Holds the pivot of a swinging monitor arm on the side of a machine. Datum: pivot axis at the friction face under the arm; x points away from the machine, y to the rear, z up.

- The machine's flat wall lies at x −24, with four M5 threads, 9 mm deep, at y ±14 and z −16 and −30.
- The pivot pin is 16.03 mm thick and held tight. Its 19 mm head, 3 mm high, seats at z −35.
- A 24 mm friction washer, 2 mm thick, lies on the face under the arm, which is 25 mm square, with its end rounded to a radius of 12.5 mm about the pivot.
- The arm must stop by itself at 39° toward the front and 51° toward the rear of the x axis.
- Load at the pivot: 64 N m of tilt in any arm position, and 160 N down.
- Make 500 a year.

The tilt has to pass from the pin into the wall without play, so the block is one solid piece of 6061, 46 x 44 x 46 mm with its stop, milled in three clampings.

The pin is pressed into a 16 mm bore. A 20 mm recess underneath takes its head flush.

Four M5 screws pass through the full 46 mm from the outside, with their heads sunk 6 mm. With the arm straight out, the block tries to turn about its lower edge. The rows are 8 and 22 mm above that edge, so each upper screw takes 67 800/49.8 = 1.4 kN. At 51° the tilt also twists the block on the wall; whether it slips is to be tested.

The stop is a shoulder, 8 mm high, milled in one with the block round the pivot. It reaches 6 mm up the arm's flanks and leaves open only the 90° that the arm needs. Its inner radius of 13.5 mm clears the washer.

The model, in CadQuery:

```python
"""Arm block. About the arm's pivot; z = 0 is the block's underside, 38 below the friction face."""

import math
import cadquery as cq

CLEAR = {3: 3.4, 4: 4.5, 5: 5.5, 6: 6.6}
SINK = {3: 6.2, 4: 8, 5: 9.5, 6: 11}
BASE_W = 454
HALF = BASE_W / 2
UPRIGHT_W = 32
ARM_BLOCK = (46, 44, 38)
ARM_BLOCK_SCREWS = [(y, z) for y in (-14, 14) for z in (8, 22)]
ARM_S = 25
ARM_TURN = -39
ARM_SWING = (0, 90)
STOP_H = 8
PIN_D = 16
PIN_SEAT = 35
PIN_HEAD_D = 19
ARM_PIVOT_X = HALF + UPRIGHT_W + ARM_BLOCK[0] / 2 + 1


def polar(radius, angle):
    return radius * math.cos(math.radians(angle)), radius * math.sin(math.radians(angle))


def flank_point(angle, side, run):
    """A point on the arm's flank, this far along the arm."""
    (x, y), (dx, dy) = polar(ARM_S / 2, angle + side * 90), polar(run, angle)
    return x + dx, y + dy


def stop_shoulder(z, x0, x1, deep, angles):
    """What stands round the arm's end as it swings between two angles; the arm's flanks stop against it."""
    first, last = sorted(angles)
    flanks = [[flank_point(angle, side, run) for run in (0, deep)] for angle, side in ((first, -1), (last, 1))]
    plane = cq.Workplane("XY", origin=(0, 0, z))
    swept = plane.polyline([*flanks[0], polar(2 * deep, (first + last) / 2), *flanks[1][::-1]]).close().extrude(STOP_H)
    tips = [cq.selectors.NearestToPointSelector((x, y, z + STOP_H / 2)) for _, (x, y) in flanks]
    return (
        plane.center((x0 + x1) / 2, 0)
        .rect(x1 - x0, deep)
        .extrude(STOP_H)
        .cut(plane.circle(ARM_S / 2 + 1).extrude(STOP_H))
        .cut(swept)
        .edges("|Z")
        .edges(tips[0] + tips[1])
        .fillet(1)
    )


(wide, deep, high), back = ARM_BLOCK, HALF + UPRIGHT_W - ARM_PIVOT_X
block = (
    cq.Workplane("XY")
    .center(back + wide / 2, 0)
    .rect(wide, deep)
    .extrude(high)
    .union(stop_shoulder(high, back, back + wide, deep, [ARM_TURN + swing for swing in ARM_SWING]))
)

# the pin's head seats from the far side of the friction face
block = block.faces("<Z").workplane(origin=(0, 0, 0)).cboreHole(PIN_D, PIN_HEAD_D + 1, high - PIN_SEAT)

result = (
    block.copyWorkplane(cq.Workplane("YZ", origin=(back + wide, 0, 0)))
    .pushPoints(ARM_BLOCK_SCREWS)
    .cboreHole(CLEAR[5], SINK[5], 6)
)
```
